- This part closes the upper end of a line spool's pin at the rim of a buoy, and gives a lanyard a place to be tied.
- Datum: the top face of an 8 mm bracket, on the pin's axis.
- The pin comes up through an 11 mm hole in the bracket and stands 12 mm proud with an M10 thread. It is held from below by a key while this part is tightened.
- The bracket's nose is 32 mm wide here; the buoy's rim is 38 mm from the axis.
- A 3 mm lanyard is tied round it, close to the bracket, and must not slip off upward.
- If the line fouls, 110 N pulls down on the spool, 43 mm from the axis.
- Hands and ropes brush past it. Constant salt spray.
- Quantity: 60 a year.

It is a tall cap nut, so it is turned from bar. Stainless 316 suits the spray and the stainless pin, and a white powder coat covers it except on foot and thread.

The foot is 22 mm across and bears well outside the 11 mm hole, yet stays inside the 32 mm nose. The fouled line's 110 N x 43 mm = 4.7 N m is taken between this foot and the pin's shoulder.

The M10 thread is 17 mm deep. The pin fills 12 mm of it, 1.2 diameters, and cannot bottom before the foot clamps.

A groove 4 mm wide and 2 mm deep, centred 6 mm above the bracket, holds the 3 mm lanyard low, where its pull has little lever. About 4 mm of metal remains between groove and thread.

Two flats, 19 mm across and 10 mm high, take a spanner at the top. The crown is rounded by 3 mm for hands and rope.

CAD program (OpenSCAD, mm):

```openscad
// Spool post. The pin's cap nut; the lanyard is tied in its groove.

$fn = 96;

PIN_M = 10;
PIN_PITCH = 1.5;
POST_D = 22;
POST_L = 30;
POST_CHAMFER = 0.5;
POST_ROUND = 3;
POST_TAP = [17, 20];  // thread depth, drilled depth
POST_FLATS = 19;
POST_FLATS_H = 10;
LANYARD_Z = 6;
LANYARD_GROOVE_R = 9;
LANYARD_GROOVE_W = 4;
eps = 1;

// A blind tapped hole below the origin: the thread, the core hole beyond it and the drill's point.
module tapped(size, pitch, depth, drilled) {
    core = (size - pitch) / 2;
    rotate_extrude()
        polygon([
            [0, eps],
            [size / 2, eps],
            [size / 2, -depth],
            [core, -depth],
            [core, -drilled],
            [0, -drilled - core * tan(20)]
        ]);
}

module spool() {
    r = POST_D / 2;
    low = LANYARD_Z - LANYARD_GROOVE_W / 2;
    high = LANYARD_Z + LANYARD_GROOVE_W / 2;
    steps = $fn / 4;
    rotate_extrude()
        polygon(concat(
            [
                [0, 0],
                [r - POST_CHAMFER, 0],
                [r, POST_CHAMFER],
                [r, low],
                [LANYARD_GROOVE_R, low],
                [LANYARD_GROOVE_R, high],
                [r, high]
            ],
            [for (i = [0 : steps])
                [r - POST_ROUND, POST_L - POST_ROUND]
                    + POST_ROUND * [cos(90 * i / steps), sin(90 * i / steps)]],
            [[0, POST_L]]
        ));
}

difference() {
    spool();
    rotate([180, 0, 0])
        tapped(PIN_M, PIN_PITCH, POST_TAP[0], POST_TAP[1]);
    // wrench flats
    for (side = [0, 180])
        rotate([0, 0, side])
            translate([-POST_D / 2 - eps, POST_FLATS / 2, POST_L - POST_FLATS_H])
                cube([POST_D + 2 * eps, 4, POST_FLATS_H + eps]);
}
```
